Inside the root of a drone's swept foam wing, a 6 mm carbon rod that plugs into the body has to hand its load to a 6 mm carbon spar tube that follows the sweep, and this part connects them. Measure outboard from the outer face of the plywood root web and aft from the rod's axis: the rod reaches 28.5 mm out; the spar starts 5 mm out and 7.5 mm aft at the same height and runs back at 27.3 degrees; the web is 2 mm thick and has an opening 8.2 mm long and 10.2 mm high, centred 26 mm aft. A 3 g pull-up passes 3.5 N m of bending through it. Port and starboard wings take the same piece, which makes 400 a year.

Bending of 3.5 N m goes from one carbon bar to the other through this block alone, so the sockets must be long. The rod sits 28.5 mm deep. The pressure at the ends of its socket peaks at 6 x 3,500 / 28.5² = 26 N/mm, or 4.3 MPa over the 6 mm width, which ASA can carry.

The block is 10 mm thick, which leaves 1.9 mm over and under the 6.2 mm bores. Between the two bores the wall narrows to 1.6 mm, and that spot should be load-tested.

The spar's sweep turns part of the bending into 1.6 N m of twist. A tenon, 8 mm wide and 26 mm behind the rod, takes it into the web with about 62 N. The block is alike above and below, so it turns over for the other wing. It is printed flat and solid, with the layers along both sockets.

CAD program (CadQuery, mm):

```python
"""Spar joiner."""

import cadquery as cq

PLY = 2
RIB_T = 0.5
FLANK_X = 120
ROD_D = 6
ROD_Z = 2.5
ROD_OUT = 55
FRONT_ROD_Y = -42
FRONT_ROD_LONG = 86
ROOT_X = FLANK_X + RIB_T
SPAR_FROM, SPAR_TO = (128, -49.5, ROD_Z), (594, -290, ROD_Z)
WEB_X = ROOT_X + RIB_T + PLY
JOINER, JOINER_T, TENON_Y, TENON_W = [(WEB_X, -37), (154, -37), (163, -60), (163, -65), (159, -72), (141, -63), (127, -72), (WEB_X, -72)], 10, -68, 8

ROD_ENDS = (ROOT_X, FRONT_ROD_Y, ROD_Z), (ROOT_X - ROD_OUT + FRONT_ROD_LONG, FRONT_ROD_Y, ROD_Z)


def make_spar_joiner():
    """The spar and the front rod are glued into it side by side; its tenon hands the swept spar's twist to the root web. It is turned over for the port wing.
    X is outboard and Y forward: the web's outer face is at x = 123, the rod's axis at y = -42, and the axes of both bores at z = 0."""
    tenon = cq.Workplane("XY", origin=(WEB_X - (PLY - 0.2), TENON_Y, 0)).box(
        PLY - 0.2, TENON_W, JOINER_T, centered=(False, True, True)
    )
    part = cq.Workplane("XY").polyline(JOINER).close().extrude(JOINER_T / 2, both=True).union(tenon)
    for start, end in (ROD_ENDS, (SPAR_FROM, SPAR_TO)):
        way = cq.Vector(end) - cq.Vector(start)
        plane = cq.Plane(origin=(start[0], start[1], 0), xDir=(0, 0, 1), normal=way)
        part = part.cut(cq.Workplane(plane).circle(ROD_D / 2 + 0.1).extrude(way.Length + 0.3))
    return part


result = make_spar_joiner()
```
